A 0.53 kg drone battery slides forward into its tub and must lock there by itself. Pinching its two sides releases it. One latch design should serve both sides. Datum: the middle of the battery on a cross pin; x outward, y aft, z up.

- The pin is 2.5 mm across, ends at x 33 and guides both latches. Travel is 2 mm inward.
- A spring 7 mm in diameter stands round the pin on a wall at x 20, and is 15.5 mm long when fitted.
- The battery's side wall spans x 32.9 to 34.1, and leans in toward the rear: at y 5 its inner face is at x 32.77. Its opening runs from y −6.5 to 6.5, and is 15.1 mm high in front and 13.7 mm behind. Ahead of it the battery's side steps in to x 30.8, and has a slot 8.4 mm high, to y −14.8.
- Nothing may stand beyond x 37.15.
- The tub's inner face is at x 33.1. A window in it, 9 mm high, has its holding edge at y −10. Behind y −7 the tub's side is cut away round the battery.
- Allow for a 10 g knock, taken as 30 N a latch.
- 24,000 a year, worked with gloves.

It slides on a steel pin thousands of times without grease, so acetal is the natural choice, moulded along its direction of travel.

A sleeve with a 2.64 mm bore, 13.5 mm long, rides on the pin over 11 mm at rest and 13 mm when pressed, which keeps the latch from tilting when pressed off centre. The sleeve's inner end also meets the spring's wall after 2 mm and ends the stroke. The spring sits round it in a pocket in the button's back.

The button, 12.6 × 14 mm, fills the opening and tapers 3° a side with it. It ends at x 37.15. A flange 18 mm high behind the wall stops it from falling out.

The hook reaches x 34.3: 1.2 mm of catch, and 0.8 mm to spare when pressed. Its front slopes, so the tub pushes it in as the battery slides home; the rear face is practically square. Its arm is 3 × 8 mm. With 30 N acting about 4.3 mm off the arm's middle, it sees some 12 MPa. The weak place is the pocket's front wall, 1.3 mm thick, on which the arm ends. At the arm's outer face the load is still 2.8 mm off, which makes 84 N mm; if only the 8 mm of wall in line with the arm carried that, they would see 37 MPa. Acetal yields at about 65 MPa, so it holds.

CAD program (build123d, mm):

```python
"""Latch. Button, flange, hook, and a sleeve that slides on the pin; z = 0 is its middle, and the pin's axis is at y = 78.5. The hook catches 1.2 and lets go with 0.8 to spare."""

import math
from build123d import *

SHUT_OFF = 3  # taper of the button's top and bottom, in degrees a side, as in the battery's opening
PACK_WIDTH = 74.3
PACK_WING = 34.1
PACK_SPLIT = 72
PACK_WALL = 1.2
LATCH_CATCH = 68.5
LATCH_TRAVEL = 2
LATCH_Y = 78.5
LATCH_BACK = 27.9
LATCH_BUTTON = (12.6, 14)
SPRING_SEATS = (20, 35.5)
LATCH_PIN = (2.5, 66)


def tan(degrees):
    return math.tan(math.radians(degrees))


def cut(*tools):
    add(list(tools), mode=Mode.SUBTRACT)


def rod(a, b, d, end=None):
    a, b = Vector(a), Vector(b)
    plane, length = Plane(a, z_dir=b - a), (b - a).length
    return Solid.make_cylinder(d / 2, length, plane) if end in (None, d) else Solid.make_cone(d / 2, end / 2, length, plane)


def inset(points, by):
    """The polygon with each side moved inward; corner radii follow."""
    corners, out = [Vector(p[0], p[1]) for p in points], []
    sense = math.copysign(1, sum(a.cross(b).Z for a, b in zip(corners, corners[1:] + corners[:1])))
    for k, p in enumerate(points):
        u, v = (corners[k] - corners[k - 1]).normalized(), (corners[(k + 1) % len(points)] - corners[k]).normalized()
        q = corners[k] + Vector(-u.Y - v.Y, u.X + v.X) * (sense * by / (1 + u.dot(v)))
        out.append((q.X, q.Y, max(p[2] - by * math.copysign(1, sense * u.cross(v).Z), 0.1)) if len(p) > 2 else (q.X, q.Y))
    return out


def spot(u, v, w, axis):
    return Vector({"x": (w, u, v), "y": (u, w, v), "z": (u, v, w)}[axis])


def outline(points, level, axis="z", crown=None):
    """A closed wire square to the axis, from corners (u, v[, radius]). crown: the number of a corner through which an arc joins its neighbours."""
    corners, runs, edges = [spot(p[0], p[1], level, axis) for p in points], [], []
    for k, p in enumerate(points):
        here = corners[k]
        if len(p) < 3:
            runs.append([here])
            continue
        u, v = (corners[k - 1] - here).normalized(), (corners[(k + 1) % len(points)] - here).normalized()
        half = math.acos(u.dot(v)) / 2
        runs.append([here + u * (p[2] / math.tan(half)), here + (u + v).normalized() * (p[2] / math.sin(half) - p[2]), here + v * (p[2] / math.tan(half))])
    if crown:
        runs[crown - 1:crown + 2] = [corners[crown - 1:crown + 2]]
    for run, following in zip(runs, runs[1:] + runs[:1]):
        if len(run) == 3:
            edges.append(Edge.make_three_point_arc(*run))
        if (following[0] - run[-1]).length > 1e-6:
            edges.append(Edge.make_line(run[-1], following[0]))
    return Wire(edges)


def stack(levels, axis="z"):
    """A solid ruled through outlines: (level, corners), ..."""
    return Solid.make_loft([outline(points, level, axis) for level, points in levels], ruled=True)


def prism(points, a, b, draft=0, axis="z"):
    """The outline at a, drawn along the axis to b and narrowing on the way."""
    if not draft:
        return Solid.extrude(Face(outline(points, a, axis)), spot(0, 0, b - a, axis))
    return stack([(a, points), (b, inset(points, abs(b - a) * tan(draft)))], axis)


def rect(u0, u1, v0, v1, r=0):
    return [(u, v, r) if r else (u, v) for u, v in ((u0, v0), (u1, v0), (u1, v1), (u0, v1))]


def centred(u, v, width, length, r=0):
    return rect(u - width / 2, u + width / 2, v - length / 2, v + length / 2, r)


face, wing = PACK_WIDTH / 2, PACK_WING - PACK_WALL - 0.15
hook = [(LATCH_BACK, LATCH_CATCH - 4.5), (LATCH_BACK + 3, LATCH_CATCH - 4.5), (34.3, LATCH_CATCH - 0.7), (34.3, LATCH_CATCH - 0.02), (LATCH_BACK + 3, LATCH_CATCH), (LATCH_BACK + 3, PACK_SPLIT + 1), (LATCH_BACK, PACK_SPLIT + 1)]
button = [(y, z - math.copysign(1, z) * (y - LATCH_Y) * tan(SHUT_OFF), r) for y, z, r in centred(LATCH_Y, 0, *LATCH_BUTTON, 1.2)]
with BuildPart() as latch:
    add(prism(button, LATCH_BACK, face, 0.6, "x"))
    add([prism(centred(LATCH_Y, 0, 10, 18, 1), wing, wing - 1.3, axis="x"), prism(hook, -4, 4) & prism(rect(60, 75, -4, 4), LATCH_BACK, 35, 0.8, "x")])
    cut(prism(centred(LATCH_Y, 0, 10, 11.4, 1), LATCH_BACK, SPRING_SEATS[1], 1, "x"))
    end, seat = (SPRING_SEATS[0] + LATCH_TRAVEL + 0.04, LATCH_Y, 0), (SPRING_SEATS[1], LATCH_Y, 0)
    add(rod(end, seat, 4.9, 5.2))
    cut(rod(end, seat, LATCH_PIN[0] + 0.14))

result = latch.part
```
